Rear closure of an outdoor 24 V brushed motor, IP67, up to 110 °C; it must shed heat and take 8 N m from a brake. In mm from the barrel's end face (150 outside, 138 bore): four M6 through bolts on a 164 circle, from 0 degrees; a 3 mm clocking dowel at 45 degrees, 137 circle; a 32 x 9 bearing at 43 to 52; four radial brush holders at 30, in line with the bolts, 24 in diameter, their 29 flanges landing at radius 58, each with a 3 mm key on the brake's side, 11.6 from its axis; M20 x 1.5 cable inlets at 25, at -45 and 135 degrees; and at 55 a 76 brake plate on three M4 screws, 67 circle, at 30, 150 and 270 degrees from the first inlet. The shaft runs through the end wall to the brake, whose hub has a 19 mm nose within that wall. In line with that inlet, a 7 mm lead grommet sits at radius 34. Two M3 cable clips sit at 90 and 180 degrees, 48 circle. An 81.5 bore cover closes over the brake. Yearly: 5,000.

So many seats and hollows in one shape suit a die casting in A380, which also conducts heat well. The bell opens to the front, so one core forms its inside. Walls are about 4 mm with 1.5 degrees of draft, and the outside fins run along the axis, the way the die opens.

Four hollow blocks carry the brush holders, each with a keyway that squares the brush to the commutator. Two smaller ones take the inlets in a 6 mm wall.

Seats get 0.6 mm of stock and are machined: the spigot, the bearing's nest and the brake's recess, whose rim pilots the plate inside and the cover outside. O-ring grooves lie at the barrel and the cover. The bearing is 0.02 mm tight. Aluminium outgrows that after about 70 K, so a snap ring holds the bearing endways against the nest's floor.

CAD program (build123d, mm):

```python
"""End shield. z = 0 is the barrel's end face; SHIELD_Z, REAR_BEARING_Z and BRAKE_HUB_Z count from a face 108 mm in front of it."""

from functools import cache
from math import cos, hypot, radians, sin, tan
from build123d import *

NEST_GRIP = 0.02  # the seat of a C3 bearing in aluminium, N7, is this much tight, and keeps its grip to 90 C
REGISTER_SLIP = 0.1  # a spigot is this much under the bore that it fits
REAMING = 0.2  # what a drill leaves for the reamer
PITCH = {3: 0.5, 4: 0.7, 5: 0.8, 6: 1.0, 10: 1.5}
CLEAR = {3: 3.4, 4: 4.5, 5: 5.5, 6: 6.6}
O_GROOVE_W = 2.7
O_GROOVE_DEEP = 1.5
THIN_GROOVE_W = 2
THIN_GROOVE_DEEP = 1.15
TIE_PCD = 164
TIES = 4
TIE_M = 6
REGISTER_D = 138  # bore of the barrel
SPIGOT_D = REGISTER_D - REGISTER_SLIP
CLOCK_D = 3
CLOCK_TURN = 45
SHIELD_DOWEL_L, SHIELD_DOWEL_PCD = 8, 137  # dowel in the shield's spigot, which clocks the brushes to the magnets
BARREL_D, SHIELD_Z = 150, 108
SPIGOT_BORE = 129
REAR_BEARING = (15, 32, 9)
REAR_BEARING_Z = 151
POLES = 4
RIM_T, EAR_R, EAR_ROOT, SHIELD_SPIGOT_L = 7, 6.5, 16, 4
SHELL_D, SHELL_L, SHELL_WALL, CONE_D, CONE_TOP = 100, 51, 4, 136, 20
FINS, FIN_D, FIN_T, FIN_TURN, FIN_DRAFT, FIN_BLEND = 18, 115, 2.4, 5, 1, 0.9
BLOCK_FRONT_D, BLOCK_REAR_D, BLOCK_W, BLOCK_L = 139, 120, 35, 47
BRUSH_AT = 30
HOLDER_SEAT_R = 58
HOLDER_SEAT_D = 30
HOLDER_D = 24
HOLDER_WALL = 7.5
HOLDER_KEY_D, HOLDER_KEY_R = 3, 11.6  # a bead on it runs in a keyway, and squares the brush to the bars
HOLDER_RING_D, HOLDER_RING_DEEP, HOLDER_MOUTH_D = 26.25, 2, 27.5  # counterbore for its O-ring, with a lead-in
LINK_CLIP_ANGLES = (90, 180)
LINK_CLIP_PCD = 48
LINK_CLIP_M = 3
INLET_TURN, INLET_AT, INLET_R, INLET_W, INLET_L, INLET_WALL = -45, 25, 63, 30, 41, 6
INLETS = (INLET_TURN, INLET_TURN + 180)  # the cable may leave on either side; a plug shuts the other
INLET_M = 20
INLET_SEAT_D = 28.5
COVER_BORE, PAD_T, PAD_RIM_H, LEDGE_D = 81.5, 4, 1, 72  # the pad pilots the cover outside and the brake inside its rim
PAD_D = COVER_BORE - REGISTER_SLIP
NEST_D, NEST_AT, NEST_BORE = 40, 40, 24  # bearing nest
SNAP_GROOVE_D = 33.7
SNAP_GROOVE_W = 1.3
STUD_D, STUD_AT, LEAD_BOSS_D = 9, 44.5, 11  # bosses for the brake screws, the link clips and the grommet
FACE_RING_D = 145  # O-ring between barrel and shield
DRAFT, STOCK = 1.5, 0.6  # of the die castings
BRAKE_PCD = 67
BRAKE_M = 4
BRAKE_SCREW_ANGLES = (30, 150, 270)
COUNTER_D, COUNTER_SLIP = 76, 0.2
LEAD_R = 34
GROMMET_D = 7
BRAKE_HUB_Z = REAR_BEARING_Z + REAR_BEARING[2]


def polar(r, angle):
    return r * cos(radians(angle)), r * sin(radians(angle))


def circle_of(pcd, angles):
    """Places on a pitch circle; a number of angles means that many, evenly spaced."""
    return [polar(pcd / 2, a) for a in (evenly(angles) if isinstance(angles, int) else angles)]


def evenly(count, start=0):
    return [start + 360 * k / count for k in range(count)]


def lean(length, draft=DRAFT):
    """How far a drafted wall leans over this length."""
    return length * tan(radians(draft))


def chamfered(outline):
    """The (diameter, z) points of a closed turned outline, with its chamfers cut."""
    points = []
    for k, (d, z, *chamfer_size) in enumerate(outline):
        if not chamfer_size:
            points.append((d, z))
            continue
        for d1, z1, *_ in (outline[k - 1], outline[(k + 1) % len(outline)]):
            share = chamfer_size[0] / hypot((d1 - d) / 2, z1 - z)
            points.append((d + (d1 - d) * share, z + (z1 - z) * share))
    return points


def half_section(outline, radius=0, keep=(), blends=None):
    """The sketch that is revolved; with a radius, its corners are rounded where their sides allow, but for those to keep. blends: {corner: radius}."""
    points = [(d / 2, z) for d, z in chamfered(outline)]
    with BuildSketch(Plane.XZ) as sketch:
        Polygon(*points, align=None)
        for k, p in enumerate(points if radius else ()):
            room = min(hypot(p[0] - q[0], p[1] - q[1]) for q in (points[k - 1], points[(k + 1) % len(points)]))
            if p[0] and room > 2.2 * radius and (2 * p[0], p[1]) not in keep:
                fillet(sketch.vertices().sort_by_distance((*p, 0))[0], radius)
        for (d, z), blend in (blends or {}).items():
            fillet(sketch.vertices().sort_by_distance((d / 2, z, 0))[0], blend)
    return sketch.sketch


def ring_outline(bore, outside, length, edge=0, start=0):
    corners = [(bore, start), (outside, start), (outside, start + length), (bore, start + length)]
    return [(d, z, edge) if edge and d else (d, z) for d, z in corners]


def turned(outline):
    with BuildPart() as part:
        revolve(half_section(outline), Axis.Z)
    return part.part


class Bore(BasePartObject):
    """A hole from the surface along -Z, with a countersunk mouth; a blind thread or reamed hole goes on as drilled."""

    def __init__(self, d, deep, mouth=0, drilled=0, reamed=False):
        outline = [(0, 0), *([(mouth, 0), (d, (d - mouth) / 2)] if mouth else [(d, 0)]), (d, -deep)]
        if drilled:
            core = d - (REAMING if reamed else PITCH[d])
            outline += [(core, -deep), (core, -drilled)]
        super().__init__(turned([*outline, (0, outline[-1][1])]), mode=Mode.SUBTRACT)


def front_holes(places, z):
    return [Location((x, y, z), (180, 0, 0)) for x, y in places]


def rear_holes(places, z):
    return [Location((x, y, z)) for x, y in places]


def radial(r, angle, z):
    """A place on the side of a round piece: its Z points outward, its X along the axis to the front."""
    return Location((0, 0, z), (0, 0, angle)) * Location((r, 0, 0), (0, 90, 0))


ON_FLOOR = (Align.CENTER, Align.CENTER, Align.MIN)
PAD_TOP, NEST_FLOOR = SHELL_L + PAD_T, BRAKE_HUB_Z - SHIELD_Z
SNAP_GROOVE_AT = REAR_BEARING_Z - SHIELD_Z - SNAP_GROOVE_W
END_WALL_AT, LEDGE_AT, HOLDER_SINK = PAD_TOP - SHELL_WALL, SHELL_L - SHELL_WALL, BLOCK_FRONT_D / 2 - HOLDER_SEAT_R
PAD_RIM_TOP, COUNTER_SEAT_D = PAD_TOP + PAD_RIM_H, COUNTER_D + COUNTER_SLIP
COVER_RING_AT = PAD_TOP - THIN_GROOVE_W / 2
COVER_GROOVE_D = COVER_BORE - 2 * THIN_GROOVE_DEEP
LINK_CLIP_SCREWS = circle_of(LINK_CLIP_PCD, LINK_CLIP_ANGLES)
HOLDER_LEAD_IN = (HOLDER_MOUTH_D - HOLDER_D) / 2 / tan(radians(30))  # one cone leads in both the O-ring and the body
BRAKE_SCREWS_IN_SHIELD = circle_of(BRAKE_PCD, [INLET_TURN + a for a in BRAKE_SCREW_ANGLES])
SHIELD_FRONT = [(BARREL_D + 40, 0), (SPIGOT_D, 0), (SPIGOT_D, -SHIELD_SPIGOT_L, 0.6), (SPIGOT_BORE - 2, -SHIELD_SPIGOT_L)]
SHIELD_NEST = [(NEST_D + 4, NEST_AT), (REAR_BEARING[1] - NEST_GRIP, NEST_AT, 0.5), (REAR_BEARING[1] - NEST_GRIP, NEST_FLOOR), (NEST_BORE, NEST_FLOOR),
               (NEST_BORE, PAD_TOP + 1)]
SHIELD_REAR = [(NEST_BORE - 4, PAD_TOP), (COUNTER_SEAT_D, PAD_TOP), (COUNTER_SEAT_D, PAD_RIM_TOP, 0.3), (PAD_D, PAD_RIM_TOP, 0.3), (PAD_D, SHELL_L),
               (FIN_D + 4, SHELL_L)]


def block(reach, width, angle, start, end, edge=0):
    """A drafted block on the shield's side, of this reach and width at its rear end, where its edge may be rounded."""
    with BuildPart() as body:
        for z, grow in ((start, lean(end - start)), (end, 0)):
            with BuildSketch(Plane.XY.offset(z).rotated((0, 0, angle))):
                with Locations((SHELL_D / 2 - 16, 0)):
                    RectangleRounded(reach + grow - (SHELL_D / 2 - 16), width + 2 * grow, 2.5 + grow, align=(Align.MIN, Align.CENTER))
        loft(ruled=True)
        if edge:
            fillet(body.edges().group_by(Axis.Z)[-1], edge)
    return body.part


def finned_section(z, below):
    """The bell's outline with its fins, so far below their rear end."""
    bell, half = SHELL_D / 2 + lean(below), FIN_T / 2 + lean(below, FIN_DRAFT)
    with BuildSketch(Plane.XY.offset(z)) as sketch:
        Circle(bell)
        with PolarLocations(0, FINS, start_angle=FIN_TURN):
            Rectangle(FIN_D / 2 - 0.5 + lean(below, FIN_DRAFT), 2 * half, align=(Align.MIN, Align.CENTER))
        fillet([corner for corner in sketch.vertices() if abs(corner.Y) > 1e-3], FIN_BLEND)
    return sketch.sketch


@cache
def shield_room():
    """What the die's core leaves free: the bell, the hollows of the blocks, and the bearing nest."""
    front, top, bore = -SHIELD_SPIGOT_L - STOCK, PAD_TOP + STOCK, SHELL_D - 2 * SHELL_WALL
    nest, way = REAR_BEARING[1] - 2 * STOCK, NEST_BORE - 2 * STOCK
    with BuildPart() as room:
        revolve(half_section([(0, front), (SPIGOT_BORE + 0.8, front), (SPIGOT_BORE, RIM_T - 2.5), (bore + 2 * lean(SHELL_L - CONE_TOP), CONE_TOP - 2),
                              (bore, LEDGE_AT), (LEDGE_D + 0.6, LEDGE_AT), (LEDGE_D, END_WALL_AT), (NEST_D + 1, END_WALL_AT),
                              (NEST_D, NEST_AT - STOCK), (nest, NEST_AT - STOCK),
                              (nest - 0.8, NEST_FLOOR - STOCK), (way, NEST_FLOOR - STOCK), (way - 0.4, top), (0, top)], 1,
                             keep=[(SPIGOT_BORE + 0.8, front), (way - 0.4, top)]), Axis.Z)
        for angle in evenly(POLES):
            add(block(HOLDER_SEAT_R - HOLDER_WALL, BLOCK_W - 2 * SHELL_WALL, angle, 0, BLOCK_L - SHELL_WALL + 0.5, edge=1))
            round_seat = radial(0, angle, BRUSH_AT) * turned(ring_outline(0, HOLDER_SEAT_D + 4.5, BARREL_D))
            add(block(SPIGOT_BORE / 2 - 2, BLOCK_W - 2 * SHELL_WALL, angle, 0, BRUSH_AT - 13.5, edge=1) - round_seat)
        for angle in INLETS:
            add(block(INLET_R - INLET_WALL, INLET_W - 2 * SHELL_WALL + 1, angle, 0, INLET_L - SHELL_WALL, edge=1))
    return room.part


@cache
def end_shield_casting():
    """A ribbed bell with four ears, four hollow brush blocks and two bosses for the cable; stock on its seats."""
    front, top = -SHIELD_SPIGOT_L - STOCK, SHELL_L + STOCK
    with BuildPart() as casting:
        with BuildSketch(Plane.XY.offset(-STOCK)):
            Circle(BARREL_D / 2 + 0.1)
            with PolarLocations(0, TIES):
                tips = [(TIE_PCD / 2 + x, y) for x, y in (polar(EAR_R, -50), polar(EAR_R, 50))]
                Polygon((BARREL_D / 2 - 3, -EAR_ROOT), *tips, (BARREL_D / 2 - 3, EAR_ROOT), align=None)
            with Locations(circle_of(TIE_PCD, TIES)):
                Circle(EAR_R)
        extrude(amount=RIM_T + STOCK, taper=DRAFT)
        revolve(half_section([(0, front), (REGISTER_D + 2 * STOCK, front), (REGISTER_D + 2 * STOCK + 0.3, -STOCK), (0, -STOCK)]), Axis.Z)
        loft([finned_section(z, top - z) for z in (RIM_T, top)], ruled=True)
        revolve(half_section([(0, RIM_T), (CONE_D, RIM_T), (SHELL_D, CONE_TOP + 0.5), (0, CONE_TOP + 0.5)]), Axis.Z)
        pad, recess = PAD_D + 2 * STOCK, COUNTER_SEAT_D - 2 * STOCK
        revolve(half_section([(0, top), (pad + 0.4, top), (pad, PAD_RIM_TOP + STOCK), (recess, PAD_RIM_TOP + STOCK), (recess - 0.4, PAD_TOP + STOCK),
                              (0, PAD_TOP + STOCK)]), Axis.Z)
        slope = turned([(0, RIM_T), (BLOCK_FRONT_D, RIM_T), (BLOCK_REAR_D, BLOCK_L), (0, BLOCK_L)])
        for angle in evenly(POLES):
            add(block(BARREL_D / 2, BLOCK_W, angle, RIM_T, SHELL_L) & slope)
        for angle in INLETS:
            add(block(INLET_R + 0.3, INLET_W, angle, RIM_T, INLET_L, edge=2))
        add(shield_room(), mode=Mode.SUBTRACT)
        with Locations([radial(HOLDER_SEAT_R, angle, BRUSH_AT) for angle in evenly(POLES)]):  # cored for the brush holders
            hole, seat = HOLDER_D - 2 * STOCK, HOLDER_SEAT_D - 2 * STOCK
            add(turned([(0, -HOLDER_WALL - 1), (hole - 0.8, -HOLDER_WALL - 1), (hole, STOCK), (seat - 0.2, STOCK), (seat + 0.4, 12), (0, 12)]), mode=Mode.SUBTRACT)
        for places, d in ((BRAKE_SCREWS_IN_SHIELD + LINK_CLIP_SCREWS, STUD_D), ([polar(LEAD_R, INLET_TURN)], LEAD_BOSS_D)):
            with Locations(rear_holes(places, STUD_AT)):
                Cone(d / 2, d / 2 + 0.4, END_WALL_AT - STUD_AT + 1, align=ON_FLOOR)
        with Locations(rear_holes([polar(LEAD_R, INLET_TURN)], END_WALL_AT + 0.5)):  # cored for the grommet
            Cone(GROMMET_D / 2 - STOCK, GROMMET_D / 2 - STOCK + lean(SHELL_WALL + 1), SHELL_WALL + 1, align=ON_FLOOR, mode=Mode.SUBTRACT)
    return casting.part


with BuildPart() as shield:
    add(end_shield_casting())
    for seat, close in ((SHIELD_FRONT, [(SPIGOT_BORE - 2, -10), (BARREL_D + 40, -10)]),
                        (SHIELD_NEST, [(0, PAD_TOP + 1), (0, NEST_AT - 2), (NEST_D + 4, NEST_AT - 2)]),
                        (SHIELD_REAR, [(FIN_D + 4, PAD_RIM_TOP + 2), (NEST_BORE - 4, PAD_RIM_TOP + 2)])):
        revolve(half_section(seat + close), Axis.Z, mode=Mode.SUBTRACT)
    revolve(half_section(ring_outline(0, SNAP_GROOVE_D, SNAP_GROOVE_W, start=SNAP_GROOVE_AT)), Axis.Z, mode=Mode.SUBTRACT)
    revolve(half_section(ring_outline(FACE_RING_D - O_GROOVE_W, FACE_RING_D + O_GROOVE_W, O_GROOVE_DEEP)), Axis.Z, mode=Mode.SUBTRACT)
    revolve(half_section(ring_outline(COVER_GROOVE_D, COVER_BORE, THIN_GROOVE_W, start=COVER_RING_AT - THIN_GROOVE_W / 2)), Axis.Z, mode=Mode.SUBTRACT)
    with Locations(front_holes(circle_of(TIE_PCD, TIES), 0)):
        Bore(CLEAR[TIE_M], RIM_T)
    with Locations(front_holes(circle_of(SHIELD_DOWEL_PCD, [CLOCK_TURN]), -SHIELD_SPIGOT_L)):
        Bore(CLOCK_D, SHIELD_DOWEL_L, drilled=SHIELD_DOWEL_L + 0.5, reamed=True)
    with Locations(rear_holes(LINK_CLIP_SCREWS, PAD_TOP)):
        Bore(LINK_CLIP_M, PAD_TOP - STUD_AT)
    with Locations(rear_holes(BRAKE_SCREWS_IN_SHIELD, PAD_TOP)):
        Bore(BRAKE_M, PAD_TOP - STUD_AT)
    with Locations(rear_holes([polar(LEAD_R, INLET_TURN)], PAD_TOP)):
        Bore(GROMMET_D, PAD_TOP - STUD_AT)
    with Locations([radial(HOLDER_SEAT_R + HOLDER_SINK, a, BRUSH_AT) for a in evenly(POLES)]):
        Bore(HOLDER_SEAT_D, HOLDER_SINK)
    with Locations([radial(HOLDER_SEAT_R, a, BRUSH_AT) for a in evenly(POLES)]):
        Bore(HOLDER_RING_D, HOLDER_RING_DEEP)
        Bore(HOLDER_D, HOLDER_WALL + 3)
        Cone(HOLDER_D / 2, HOLDER_MOUTH_D / 2, HOLDER_LEAD_IN, align=(Align.CENTER, Align.CENTER, Align.MAX), mode=Mode.SUBTRACT)
        with Locations((-HOLDER_KEY_R, 0, 0)):
            Bore(HOLDER_KEY_D, HOLDER_WALL + 1)
    with Locations([radial(INLET_R + 3, a, INLET_AT) for a in INLETS]):
        Bore(INLET_SEAT_D, 3)
        Bore(INLET_M, INLET_WALL + 4)

result = shield.part
```
